Frame of a 40 × 20 mm servo body; gears in front, motor and sensor behind. Datum: output axis (x = 0, body middle x = 10) and rear seam. Front seam at 17.0 mm.
- Motor 17 mm across, front face at 10.7, x = 19.55; 4.5 mm boss; 3.5 mm pinion up to 15.6.
- Potentiometer 12.5 mm across, front face at 10.7, x = 0; 2.5 mm shaft passes forward; fixing screw 8.8 mm out at 35 degrees.
- Bearing, 6 mm bore, 18.5 to 21.5, x = 0; its inner ring stands still; 185 N.
- Fixed pin, 1.97 mm, x = 11, from 11.5 up; 106 N. It carries a 14.75 mm wheel at 14.2 to 15.4, fitted first.
- Gear spindle, 1.45 mm, x = 20, tip at 15.85; wheel above 17.5.
- Board with 1.3 mm holes at x = 3.2, y = ±8.7, on the rear seam.
- Four 2 mm case screws, x = −7.75 and 27.75, y = ±7.75.
- Covers on both seams. 30,000 a year.

Every axis has at least one end here, so one PA6-GF30 moulding sets their distances at that end. A deck 2.3 mm thick parts gears from motor and sensor.

The bearing's load is the largest. A pedestal 7.3 mm across rises from the deck and ends in a 5.99 mm journal, with a 3.2 mm bore for the sensor shaft. At the journal's foot, 185 N × 1.7 mm gives about 16 MPa. Webs 1.2 mm thick tie the pedestal to the walls.

The wheel drops into a round room 15 mm across, which centres it while the pin is pressed into its 1.95 mm hole. A hood over the motor pinion carries the gear spindle, and is open toward the wheel.

A 4.53 mm hole centres the motor's boss, and its can is glued into a 17.16 mm well. Ring and post hold the potentiometer. Two 1.25 mm pegs locate the board. The front lip is 1 mm high, and 2.2 mm beyond x = 6.5, so it guides the front cover before the spindles enter it.

The model, in FreeCAD:

```python
"""Middle case. z runs along the output axis toward the gears; the rear seam lies at z = -9.4, so heights here are the brief's less 9.4."""

import math
import FreeCAD as App
import Part
from FreeCAD import Vector

CASE_L, CASE_W, CASE_R = 40, 20, 1
CASE_MID = 10                       # the case's middle, from the output shaft
DRAFT = 0.6
FRONT_SEAM = 7.6
REAR_SEAM = -9.4
COVER_WALL = 1
MIDDLE_WALL = 1.1
ROOM_R = 0.2
CASE_SCREW_X, PAIR = 35.5, 15.5     # between the case screws, along the body and across it
NOTCH_R = 2.1
POST_R = 2
M2_PILOT = 1.6
LIP_T, LIP_H, LIP_PLAY, LIP_LEAD = 1.1, 1, 0.05, 0.5    # locating lips at the seams
LIP_WALL = MIDDLE_WALL + LIP_PLAY + LIP_T               # the walls that carry them
GUIDE_H, GUIDE_FROM = 2.2, 6.5      # beyond the output gear the front lip is taller, and clocks the cover before the spindles meet it
SCREW_BORE, BORE_WAIST = 2.1, -1    # the case screws' drafted holes where they are narrowest
LEAD = 0.3                          # lead-in chamfers
CASE_SCREWS = [(CASE_MID + s * CASE_SCREW_X / 2, t * PAIR / 2) for s in (-1, 1) for t in (-1, 1)]
# gears: module, teeth
MOTOR_PINION = (0.3, 9)             # the ratio of 12:64 at module 0.25, which needs a finer hob
PINION_2 = (0.3, 12)
WHEEL_1 = WHEEL_3 = (0.3, 48)
PINION_3 = (0.4, 13)
OUTPUT = (0.4, 42)


def centres(a, b):
    return a[0] * (a[1] + b[1]) / 2


MIDDLE_X = centres(OUTPUT, PINION_3)
SECOND_X = MIDDLE_X + centres(WHEEL_3, PINION_2)
MOTOR_X = MIDDLE_X + centres(WHEEL_1, MOTOR_PINION)
END_PLAY = 0.05
MESH_GAP = 0.3
OUTPUT_W = 3.2
WHEEL_1_Z = 4.8
WHEEL_2_Z = 8.1
WHEEL_3_Z = 13.2
OUTPUT_Z = WHEEL_3_Z - MESH_GAP - OUTPUT_W
PINION_1_Z = WHEEL_1_Z - END_PLAY
GEAR_1_BORE = 2
HOOD_SEAT = 1.5
PIN_FOOT_D = GEAR_1_BORE - 0.03
PIN_PRESS = 0.02
PIN_Z = 2.1
DECK_TOP, DECK_UNDER = 3.6, 1.3
WHEEL_ROOM_R, COLLAR_D = 7.5, 4.4   # wheel 1 drops straight into its room, which centres it for the pin
HOOD_D, HOOD_UNDER, HOOD_TOP, MOTOR_PILOT_PLAY = 7.2, 6.5, 7.9, 0.03
PEDESTAL_D, PEDESTAL_BORE = 7.3, 3.2
WEB_T, WEB_X = 1.2, 5.3             # webs tie the pedestal to the walls: its journal gives 0.012 at the rated torque
WELL_PLAY, WELL_WALL, WELL_GAP = 0.08, 1.1, 10.8
BEARING_BORE, BEARING_WIDTH = 6, 3  # MR106ZZ: 218 N static, against 185 N at stall
LOWER_Z = 9.1
JOURNAL_PLAY = 0.01
SHAFT_END_PLAY = 0.2
MOTOR_D = 17
MOTOR_BOSS_D = 4.5
POT_D = 12.5
POT_H = 5
POT_BUSH_D = 4
POT_BUSH_H = 1
POT_EAR_X = 8.8
POT_EAR_T = 1
POT_POST_D = 4.6
POT_RING_T = 1
POT_RING_H = 2.5
POT_PLAY, POT_PILOT_PLAY = 0.1, 0.04
POT_TURN = 35                       # the potentiometer is turned by this about the output axis; its ear lies beside the motor's well
BOARD_T = 1
PEG_X = 3.2
PEG_Y = 8.7
PEG_D = 1.25
PEG_RIB_W = 1.6
PEGS = [(PEG_X, s * PEG_Y) for s in (-1, 1)]
POT_SCREW_L = 5
TIP_ROOM = 0.6                      # under the tip of a thread-forming screw
SLOPE = math.tan(math.radians(DRAFT))


def polar(r, degrees):
    return r * math.cos(math.radians(degrees)), r * math.sin(math.radians(degrees))


def arc(x, y, r, start, end):
    """Three points of an arc about (x, y), between two angles."""
    return [(x + dx, y + dy) for dx, dy in (polar(r, a) for a in (start, (start + end) / 2, end))]


def mirrored_x(arcs):
    """The arcs at the other end of the case, in running order."""
    return [[(2 * CASE_MID - x, y) for x, y in reversed(points)] for points in reversed(arcs)]


def mirrored_y(arcs):
    """The arcs on the other side of the case, in running order."""
    return [[(x, -y) for x, y in reversed(points)] for points in reversed(arcs)]


def closed_wire(arcs, z):
    """A closed outline of arcs, with straight lines between those that do not touch."""
    arcs = [[Vector(x, y, z) for x, y in points] for points in arcs]
    edges = []
    for points, following in zip(arcs, arcs[1:] + arcs[:1]):
        edges.append(Part.Arc(*points).toShape())
        if points[2].distanceToPoint(following[0]) > 1e-5:
            edges.append(Part.LineSegment(points[2], following[0]).toShape())
    return Part.Wire(edges)


def half_section(points):
    """A turned shape's section from (diameter, z) points, to be revolved about z."""
    corners = [Vector(d / 2, 0, z) for d, z in points]
    return Part.Face(Part.makePolygon(corners + corners[:1]))


def turned(points):
    return half_section(points).revolve(Vector(0, 0, 0), Vector(0, 0, 1), 360)


def drafted(outline, sizes, z, height):
    """The outline, extruded from z with the mould's draft."""
    near = outline(z, *sizes)
    far = outline(z + height, *sizes, inset=abs(height) * SLOPE)
    return Part.makeLoft([near, far], True, True)


def drafted_disc(d, x, z, height):
    return Part.makeCone(d / 2, d / 2 - height * SLOPE, height, Vector(x, 0, z))


def rectangle(z, x, y, length, width, inset=0):
    """A rectangle about (x, y)."""
    dx, dy = length / 2 - inset, width / 2 - inset
    return Part.makePolygon([Vector(x + s * dx, y + t * dy, z) for s, t in ((1, 1), (-1, 1), (-1, -1), (1, -1), (1, 1))])


def rounded_rectangle(z, x, y, length, width, r, inset=0):
    """A rectangle about (x, y) with round corners."""
    dx, dy = length / 2 - r, width / 2 - r
    r -= inset
    return closed_wire([arc(x + dx, y + dy, r, 0, 90), arc(x - dx, y + dy, r, 90, 180),
                        arc(x - dx, y - dy, r, 180, 270), arc(x + dx, y - dy, r, 270, 360)], z)


def corner(wall, post, r):
    """A room's outline round one case screw: a fillet, the post and another fillet."""
    x, y = CASE_MID + CASE_SCREW_X / 2, PAIR / 2
    offset = wall + r - (CASE_W - PAIR) / 2
    past = max(0, offset)           # a fillet that reaches past the screw's middle touches the round of the post
    away = math.sqrt((post + r) ** 2 - past ** 2)
    lean = math.degrees(math.asin(past / (post + r)))
    return [arc(x - offset, y - away, r, 0, 90 - lean),
            arc(x, y, post, 270 - lean, 180 + lean),
            arc(x - away, y - offset, r, lean, 90)]


def room(z, wall, post, inset=0):
    """The inside of the case, between its walls and screw posts."""
    right = corner(wall + inset, post + inset, ROOM_R - inset)
    half = right + mirrored_x(right)
    return closed_wire(half + mirrored_y(half), z)


def screw_bores(waist, mouth):
    """The case screws' holes, which widen from z = waist to z = mouth."""
    length = abs(mouth - waist)
    return [Part.makeCone(SCREW_BORE / 2, SCREW_BORE / 2 + length * SLOPE, length, Vector(x, y, waist), Vector(0, 0, mouth - waist))
            for x, y in CASE_SCREWS]


def sensor_room(z, inset=0):
    """The middle case behind the deck, up to the wall of the motor's well."""
    wall, r = MIDDLE_WALL + inset, 0.7 - inset
    well = MOTOR_D / 2 + WELL_PLAY + WELL_WALL + inset
    y = CASE_W / 2 - wall - r
    angle = math.degrees(math.asin(y / (well + r)))
    x = MOTOR_X - math.sqrt((well + r) ** 2 - y ** 2)
    half = [arc(x, y, r, -angle, 90)] + mirrored_x(corner(wall, NOTCH_R + inset, r))
    return closed_wire(half + mirrored_y(half) + [arc(MOTOR_X, 0, well, 180 + angle, 180 - angle)], z)


def front_lip(height):
    """Solid until the gear tub is cut into it; its top is a lead-in."""
    wall, post, top = COVER_WALL + LIP_PLAY, POST_R + LIP_PLAY, FRONT_SEAM + height
    lip = Part.Face(room(FRONT_SEAM, wall, post)).extrude(Vector(0, 0, height - LIP_LEAD))
    lead = Part.makeLoft([room(top - LIP_LEAD, wall, post), room(top, wall + LEAD, post + LEAD)], True, True)
    return lip.fuse(lead)


def webs():
    """Three straight from the pedestal to the walls, and one round wheel 1."""
    reach = CASE_W / 2 - LIP_WALL + LEAD
    height = FRONT_SEAM + LIP_H - DECK_TOP
    ring = drafted_disc(2 * (WHEEL_ROOM_R + WEB_T), MIDDLE_X, DECK_TOP, height)
    ring = ring.common(Part.makeBox(CASE_L, CASE_W, height, Vector(WEB_X - CASE_L, -CASE_W / 2, DECK_TOP)))
    straight = [drafted(rectangle, (x, 0, WEB_T, 2 * reach), DECK_TOP, height) for x in (0, WEB_X)]
    straight.append(drafted(rectangle, ((WEB_X - reach) / 2, 0, reach + WEB_X, WEB_T), DECK_TOP, height))
    return [ring] + straight


POT_EAR = polar(POT_EAR_X, POT_TURN)
MOTOR_PILOT = MOTOR_BOSS_D + MOTOR_PILOT_PLAY

lip_top, depth = FRONT_SEAM + GUIDE_H, DECK_UNDER - REAR_SEAM
ear, land = DECK_UNDER - POT_H + POT_EAR_T, LOWER_Z - SHAFT_END_PLAY
journal, journal_top = BEARING_BORE - JOURNAL_PLAY, LOWER_Z + BEARING_WIDTH - SHAFT_END_PLAY

case = drafted(rounded_rectangle, (CASE_MID, 0, CASE_L, CASE_W, CASE_R), REAR_SEAM, FRONT_SEAM - REAR_SEAM)

# lip and gear tub
guide = front_lip(GUIDE_H).common(Part.makeBox(CASE_L, CASE_W, GUIDE_H, Vector(GUIDE_FROM, -CASE_W / 2, FRONT_SEAM)))
case = case.fuse(front_lip(LIP_H)).fuse(guide).removeSplitter()
case = case.cut(drafted(room, (LIP_WALL, POST_R + LIP_WALL - COVER_WALL), lip_top, DECK_TOP - lip_top))

# pedestal of the lower bearing with its webs, and hood over the motor pinion, all cut back round wheel 1
case = case.multiFuse([
    drafted_disc(PEDESTAL_D, 0, DECK_TOP, land - DECK_TOP),
    drafted_disc(HOOD_D, MOTOR_X, DECK_TOP, HOOD_TOP - DECK_TOP),
    Part.makeCylinder(COLLAR_D / 2, WHEEL_2_Z - END_PLAY - HOOD_TOP, Vector(SECOND_X, 0, HOOD_TOP)),
] + webs()).removeSplitter()
case = case.cut(Part.makeCone(WHEEL_ROOM_R, WHEEL_ROOM_R + (OUTPUT_Z - DECK_TOP) * SLOPE, OUTPUT_Z - DECK_TOP, Vector(MIDDLE_X, 0, DECK_TOP)))
case = case.fuse(turned([(0, land), (journal, land), (journal, journal_top - LEAD), (journal - LEAD, journal_top), (0, journal_top)]))
case = case.cut(drafted_disc(MOTOR_PILOT, MOTOR_X, DECK_UNDER, HOOD_UNDER - DECK_UNDER))

# seats of the middle pin and of gear 2
case = case.fuse(Part.makeCylinder(COLLAR_D / 2, PINION_1_Z - END_PLAY - DECK_TOP, Vector(MIDDLE_X, 0, DECK_TOP))).removeSplitter()
for x, seat, floor, top in ((MIDDLE_X, PIN_FOOT_D - PIN_PRESS, PIN_Z, PINION_1_Z - END_PLAY), (SECOND_X, HOOD_SEAT, HOOD_UNDER, WHEEL_2_Z - END_PLAY)):
    case = case.cut(Part.makeCylinder(seat / 2, top - floor, Vector(x, 0, floor)))
    case = case.cut(Part.makeCone(seat / 2, seat / 2 + LEAD / 2, LEAD, Vector(x, 0, top - LEAD)))

# motor well and sensor room
well_r = MOTOR_D / 2 + WELL_PLAY
case = case.cut(Part.makeCone(well_r + depth * SLOPE, well_r, depth, Vector(MOTOR_X, 0, REAR_SEAM)))
# the end wall is cored out behind the motor's well
gap_end = CASE_MID + CASE_L / 2 - MIDDLE_WALL
case = case.cut(drafted(rounded_rectangle, ((MOTOR_X + gap_end) / 2, 0, gap_end - MOTOR_X, WELL_GAP, 0.7), REAR_SEAM, depth))
case = case.cut(drafted(sensor_room, (), REAR_SEAM, depth))

# ribs and pegs for the board
peg_h = BOARD_T - 0.1
for x, y in PEGS:
    rib = drafted(rounded_rectangle, (x, y, PEG_RIB_W, PEG_RIB_W, 0.3), DECK_UNDER, -depth)
    peg = Part.makeCylinder(PEG_D / 2, peg_h - LEAD, Vector(x, y, REAR_SEAM - peg_h + LEAD))
    tip = Part.makeCone(PEG_D / 2 - LEAD, PEG_D / 2, LEAD, Vector(x, y, REAR_SEAM - peg_h))
    case = case.fuse(rib).fuse(peg.fuse(tip))
case = case.removeSplitter()

# pocket and screw post of the potentiometer
pocket = POT_D + POT_PLAY
rim = DECK_UNDER - POT_RING_H
case = case.fuse(Part.makeCylinder(pocket / 2 + POT_RING_T, POT_RING_H, Vector(0, 0, rim)))
case = case.fuse(Part.makeCone(POT_POST_D / 2, POT_POST_D / 2 + (DECK_UNDER - ear) * SLOPE, DECK_UNDER - ear, Vector(*POT_EAR, ear)))
case = case.removeSplitter()
case = case.cut(turned([(0, rim), (pocket + LEAD, rim), (pocket, rim + LEAD), (pocket, DECK_UNDER), (POT_BUSH_D + POT_PILOT_PLAY, DECK_UNDER),
                        (POT_BUSH_D + POT_PILOT_PLAY, DECK_UNDER + POT_BUSH_H + POT_PLAY), (PEDESTAL_BORE + 0.2, DECK_UNDER + POT_BUSH_H + POT_PLAY),
                        (PEDESTAL_BORE, journal_top), (0, journal_top)]))
case = case.cut(Part.makeCylinder(M2_PILOT / 2, POT_SCREW_L - POT_EAR_T + TIP_ROOM, Vector(*POT_EAR, ear)))
for seam in (FRONT_SEAM, REAR_SEAM):
    for bore in screw_bores(BORE_WAIST, seam):
        case = case.cut(bore)

result = case.removeSplitter()
Part.show(result)
```
